- Needed: 3,000 a year, two in each pneumatic clamp.
- The two lead the side thrust of a toggle linkage into the housing, so that the piston rod is not bent.
- Datum: the axis of the pin it turns on.
- Inside: 22 loose needles, 1 mm thick and 5.8 long, on a 6.07 pin. Their outer circle is 8.1.
- Sides: a clevis ear and a 9 mm pin head or washer, 6 mm apart.
- Outside: a flat steel plate at 60 HRC behind it, a like rail in front. Both will be placed to suit its diameter, up to 13 mm apart.
- Load: 2.86 kN at rest when the clamp holds; it rolls 23.7 mm each way with far less.
- Greased for life, a million cycles.

The bore is the needles' outer raceway and the rim runs on hardened steel, so both surfaces must be as hard as a bearing. The ring is parted from 100Cr6 bar, hardened to 60 HRC and ground all over.

The bore is 8.1, as the needles ask. An outside of 11.5 leaves a 1.7 mm wall and stays well inside the 13 mm track. At 2.86 kN the line of contact, 5.2 mm long after the edge chamfers, sees about 1,870 MPa. Hardened bearing steel takes that at rest; a soft ring would flatten.

The width is 5.8, the same as the needles, so ear and washer guide both and 0.2 mm of side play remains. Chamfers of 0.3 outside keep the edges from digging into the track. Those in the bore are only 0.15, to keep the raceway long.

The model, in CadQuery:

```python
"""Roller."""

import cadquery as cq

LEAD_IN = 0.3
NEEDLE_D = 1
NEEDLE_L = 5.8
NEEDLE_BORE = 6.1
ROLLER_D, ROLLER_W, ROLLER_BORE, ROLLER_MOUTH = 11.5, NEEDLE_L, NEEDLE_BORE + 2 * NEEDLE_D, 0.15

result = (
    cq.Workplane("XY")
    .circle(ROLLER_D / 2)
    .circle(ROLLER_BORE / 2)
    .extrude(ROLLER_W)
    .edges("%CIRCLE")
    .edges(cq.selectors.RadiusNthSelector(-1))
    .chamfer(LEAD_IN)
    .edges("%CIRCLE")
    .edges(cq.selectors.RadiusNthSelector(0))
    .chamfer(ROLLER_MOUTH)
)
```
